This plate carries both forks of a driverless truck and shifts sideways with them. The datum is its front face on the centreline, at the lower edge of the fork hooks.

The forks hook on to ISO 2328 class 2, 407 high, over separate lips 14 high that lie from y 130 to 430 on each side, at top and bottom. They stand at y ±260, or at ±230 for other pallets. An M16 screw at height 294 fixes each and enters you by 23. With 1,500 kg at 600, each fork pulls its upper hook with 12 kN.

Behind you are two 40 mm sliding lugs at y ±290, heights 17 to 391, and a cylinder eye at y 100, height 244. A clamp guide stands on you at height 594 and brings 500 N m. An M18 × 1 sensor looks forward at height −18. A sensor box sits on your back with M6 screws at y ±57, heights 447 and 501. 100 a year.

Everything here bolts or welds to one plane, so I make it one profile cut from 25 mm S355.

The main field is 860 wide and 379 high, which is the 407 hook height less the two lips welded on above and below. The lugs stand almost behind the forks. The worst case is the ±230 setting, where a fork pulls 60 beside its lug: 12,000 × 60 / (100 × 25² / 6) = 69 N/mm² on a 100 wide strip. The thickness also gives the M16 screws their 23 of thread.

A neck 220 wide rises to the clamp guide; its 500 N m makes 22 N/mm² there. A tongue 72 wide reaches down to hold the pallet sensor below the hooks. Inner corners are rounded at R12, since a sharp corner would start cracks. There is also a 140 × 240 window in the middle.

The plate is laser-cut, drilled and tapped, and its edges are broken by hand before it is welded and painted. The outer M16 holes come within 2 of the lugs, so each lug's inner weld is left out from height 274 to 314, to keep it off the thread.

The model, in build123d:

```python
"""Fork plate. x runs rearward from its front face and z runs up; the brief's datum lies at z = 646."""

import math
from functools import cache
from build123d import *

SIDES = (-1, 1)  # left, right
CUT = Mode.SUBTRACT


def grid(us, vs):
    return [(u, v) for u in us for v in vs]


def both(*values):
    return [s * v for s in SIDES for v in values]


EDGE_BREAK, HAND_HOLE = 0.3, 65  # cut edges that a hand meets are chamfered before coating: outlines, windows and holes over this size
PLATE_T = 20
FORK_Y = 260
FORK_PLATE_Y = 430
FORK_PLATE_T = 25
HOOK_LOW = 646
HOOK_H = 407
LIP_H = 14
FORK_SCREW_Z, EURO_FORK_Y = 940, 230  # the inner holes set the forks for the 800 side of an EN 13698-1 pallet
PALLET_SWITCH = (0, 628)  # it looks at the edge of the pallet's deck, and switches 18 before the pallet is home
SENSOR_BOX_AT = (0, 1120)
GUIDE_Z = 1260
SENSOR_BOX = (130, 70, 30)


def outline(corners, mode=Mode.ADD):
    """A closed outline in the open sketch; a corner (u, v, r) is rounded."""
    points, steps = [Vector(c[0], c[1]) for c in corners], []
    for k, c in enumerate(corners):
        here, back, on = points[k], (points[k - 1] - points[k]).normalized(), (points[(k + 1) % len(points)] - points[k]).normalized()
        if len(c) > 2 and c[2]:
            half = math.radians(back.get_angle(on)) / 2
            leg = c[2] / math.tan(half)
            steps.append([here + back * leg, here + (back + on).normalized() * (c[2] / math.sin(half) - c[2]), here + on * leg])
        else:
            steps.append([here])
    edges = [Edge.make_three_point_arc(*s) for s in steps if len(s) > 1]
    edges += [Edge.make_line(a[-1], b[0]) for a, b in zip(steps, steps[1:] + steps[:1]) if (a[-1] - b[0]).length > 1e-6]
    add(Face(Wire.combine(edges)[0]), mode=mode)


def rect(u0, u1, v0, v1, r=0, mode=Mode.ADD):
    outline([(u0, v0, r), (u1, v0, r), (u1, v1, r), (u0, v1, r)], mode)


def discs(d, centres, mode=Mode.ADD):
    with Locations(*centres):
        Circle(d / 2, mode=mode)


def holes(d, centres):
    discs(d, centres, CUT)


def break_edges(sheet, thickness, holes_over=HAND_HOLE):
    """Chamfers both faces of the open part, a cut sheet, along its outline and its windows. Not dressed, a piece is as the laser leaves it."""
    broad = sheet.faces().filter_by(lambda face: 2 * face.area > thickness * sum(edge.length for edge in face.edges()))
    skins = broad or sheet.faces().sort_by(SortBy.AREA)[-2:]
    rims = [edge for face in skins for edge in face.edges()]
    chamfer([edge for edge in rims if rims.count(edge) == 1 and not (edge.is_closed and 2 * edge.radius <= holes_over)], EDGE_BREAK)


def about(centre, spots):
    return [(centre[0] + u, centre[1] + v) for u, v in spots]


def feet(size, centre=(0, 0)):
    return about(centre, grid(both(size[0] / 2 - 8), both(size[1] / 2 - 8)))


@cache
def make_fork_plate(dressed=True):
    low, high = HOOK_LOW + LIP_H, HOOK_LOW + HOOK_H - LIP_H
    half = [(36, PALLET_SWITCH[1] - 36, 24), (36, low, 12), (FORK_PLATE_Y, low), (FORK_PLATE_Y, high), (110, high, 12), (110, GUIDE_Z - PLATE_T)]
    with BuildPart() as plate:
        with BuildSketch(Plane.YZ):
            outline([*half, *[(-c[0], *c[1:]) for c in reversed(half)]])
            rect(-70, 70, 760, 1000, 30, CUT)
            holes(16, grid(both(FORK_Y, EURO_FORK_Y), (FORK_SCREW_Z,)))
            holes(6, feet(SENSOR_BOX, SENSOR_BOX_AT))
            holes(18, [PALLET_SWITCH])
        extrude(amount=FORK_PLATE_T)
        if dressed:
            break_edges(plate, FORK_PLATE_T)
    return plate.part


result = make_fork_plate()
```
